The piston of a gripper's double-acting cylinder works at up to 6 bar and 200 mm/s.

- Bore: 38.1 mm, with a flat floor. At the end of the closing stroke, 10 mm remain from the piston's front face to that floor, which is the stop.
- Air for the return stroke enters through a 4.5 mm hole in the floor, 15.9 mm off the axis.
- Rod: 10 mm, at the front, entering 3 mm. An M5 countersunk screw from the back holds it.
- Seals: O-ring 32.5 x 3 in the bore; O-ring 5 x 1 to stop leakage along the screw.
- A 24 mm rubber pad lies on the rod against the front face.
- Forces: 637 N pulling the rod, 684 N pushing it. The rod is guided elsewhere, so there is no side load.
- 1,000 a year.

With no side load to carry, the piston can be plain aluminium 6061-T6 without a wear band. It is turned, with the rim, seal groove and rod seat cut in one chucking so that they run true. The rim is 37.94 mm, 0.08 mm clear all round.

The groove's floor is 32.9 mm in diameter, which squeezes the 3 mm cord by 13%, enough to seal while sliding easily.

A boss 20 mm across and 1 mm high on the back meets the bore's floor. It stops short of the air hole and leaves a 1 mm gap around itself, so return air spreads over the piston at once.

The rod sits 3 mm deep in a 10 mm seat. Beneath its end, a recess 0.8 mm deep squeezes the small O-ring. The screw's head sinks below the boss, so it never takes the stop's blow.

CAD program (build123d, mm):

```python
"""Piston."""

from build123d import *

EDGE = 0.4
BODY_L = 70
RING_T = 5
CYLINDER_X = BODY_L + RING_T
BORE_D = 38.1
BORE_L = 50
SPIGOT_L = 9.5
ROD_D = 10
STROKE = 29
PAD_T = 2
PAD_SQUEEZE = 0.5  # the rubber pad, of 65 Shore A, is squeezed by this much at the end of the return stroke, which it brakes
PISTON_X = CYLINDER_X + SPIGOT_L + STROKE + PAD_T - PAD_SQUEEZE
PISTON_L, PISTON_PLAY, PISTON_BOSS_D, PISTON_BOSS_L = CYLINDER_X + BORE_L - PISTON_X, 0.16, 20, 1
PISTON_GROOVE_D = 32.9
PISTON_GROOVE_W = 4
PISTON_SEAL_X = (PISTON_L - PISTON_BOSS_L) / 2
ROD_SEAT_L = 3
PISTON_HOLE_D = 5.5
PISTON_SINK_D = 11.6
SCREW_SEAL_ROOM_D = 7.4
SCREW_SEAL_ROOM_L = 0.8
BASE = (Align.CENTER, Align.CENTER, Align.MIN)


def half_section(points, plane=Plane.XY):
    with BuildSketch(plane) as section:
        with BuildLine():
            Polyline(*points, close=True)
        make_face()
    return section.sketch


r, back = (BORE_D - PISTON_PLAY) / 2, PISTON_L - PISTON_BOSS_L
groove = PISTON_SEAL_X - PISTON_GROOVE_W / 2
with BuildPart() as piston:
    revolve(half_section([(ROD_D / 2 + EDGE, 0), (r - EDGE, 0), (r, EDGE), (r, groove), (PISTON_GROOVE_D / 2, groove), (PISTON_GROOVE_D / 2, groove + PISTON_GROOVE_W),
                          (r, groove + PISTON_GROOVE_W), (r, back - EDGE), (r - EDGE, back), (PISTON_BOSS_D / 2, back), (PISTON_BOSS_D / 2, PISTON_L), (0, PISTON_L),
                          (0, ROD_SEAT_L), (ROD_D / 2, ROD_SEAT_L), (ROD_D / 2, EDGE)], Plane.XZ), Axis.Z)
    with Locations((0, 0, PISTON_L)):
        CounterSinkHole(PISTON_HOLE_D / 2, PISTON_SINK_D / 2, counter_sink_angle=90)
    with Locations((0, 0, ROD_SEAT_L)):
        Cylinder(SCREW_SEAL_ROOM_D / 2, SCREW_SEAL_ROOM_L, align=BASE, mode=Mode.SUBTRACT)

result = piston.part
```
